Sheet cabinets on a rubber mill need a firm flange along their 2 mm walls, where one cabinet is bolted to the base or to the next; this piece is welded inside the wall and gives that flange, and 360 are needed a year. From the wall's inner face and the joint's level, the mating M8 bolts lie 25 mm in, one in the middle and one 400 mm to each side, and must be reached with a spanner from inside. There are 1020 mm free between the wall's folded ends, but in two of the six places an opening 946 mm wide cuts the wall away at the joint, so the piece must bridge it; the cabinet above weighs up to 300 kg.

The flange has to stay flat between bolts 400 mm apart, which the 2 mm wall can't do by itself. Standard steel angle, 40 x 40 x 5 mm, gives one leg to weld and one to bolt, and needs only sawing and three holes. A folded sheet flange would be interrupted exactly where the opening is.

At 980 mm long, the angle laps the wall by 17 mm on each side of the 946 mm opening, enough for a weld, and ties the two sides together. It fits between the folded ends with 20 mm to spare at each end, so one piece serves all six places.

The 9 mm holes lie 25 mm from the wall. That is 20 mm from the inside of the upright leg, room for a socket on an M8 head. S235 welds readily to the sheet, and the angle is powder coated with its cabinet.

The part in build123d (millimetres):

```python
"""Housing angle."""

from functools import cache
from build123d import *

ANGLE, ANGLE_T, ANGLE_L, ANGLE_BOLTS = 40, 5, 980, [(x, 25) for x in (-400, 0, 400)]
CLEAR = {4: 4.5, 5: 5.5, 6: 6.6, 8: 9, 10: 11, 12: 13.5, 16: 17.5, 20: 22}
ADD, CUT = Mode.ADD, Mode.SUBTRACT
UP = (Align.CENTER, Align.CENTER, Align.MIN)
TO = {"+x": Rot(0, 90, 0), "-x": Rot(0, -90, 0), "+y": Rot(-90, 0, 0), "-y": Rot(90, 0, 0), "+z": Rot(0, 0, 0), "-z": Rot(180, 0, 0)}
ORIGIN = [(0, 0, 0)]


def on(point, way="+z", spin=0):
    """A place at point, with its z along way."""
    return Pos(*point) * TO[way] * Rot(0, 0, spin)


def span(size):
    """From and to: a pair as it is, a number about zero."""
    return sorted(size) if isinstance(size, (tuple, list)) else (-size / 2, size / 2)


def at_z(z, points):
    return [(x, y, z) for x, y in points]


def outline(plane, corners):
    """A sketch through corners (u, v) or (u, v, radius)."""
    with BuildSketch(plane) as sketch:
        Polygon(*[c[:2] for c in corners], align=None)
        for u, v, r in (c for c in corners if len(c) == 3 and c[2]):
            fillet(sketch.vertices().sort_by_distance((u, v, 0))[0], r)
    return sketch.sketch


def prism(axis, corners, length, mode=ADD):
    """An outline extruded along x (corners y, z), y (x, z) or z (x, y)."""
    a, b = span(length)
    plane = {"x": Plane.YZ.offset(a), "y": Plane.XZ.offset(-b), "z": Plane.XY.offset(a)}[axis]
    extrude(outline(plane, corners), b - a, dir=plane.z_dir, mode=mode)


def boss(d, length, way="+z", points=ORIGIN, mode=ADD):
    with Locations(*[on(p, way) for p in points]):
        Cylinder(d / 2, length, align=UP, mode=mode)


def drill(d, depth, way="+z", points=ORIGIN):
    boss(d, depth, way, points, CUT)


@cache
def make_housing_angle():
    with BuildPart() as angle:
        prism("x", [(0, 0), (ANGLE, 0), (ANGLE, ANGLE_T), (ANGLE_T, ANGLE_T), (ANGLE_T, ANGLE), (0, ANGLE)], ANGLE_L)
        drill(CLEAR[8], ANGLE_T, "+z", at_z(0, ANGLE_BOLTS))
    return angle.part


result = make_housing_angle()
```
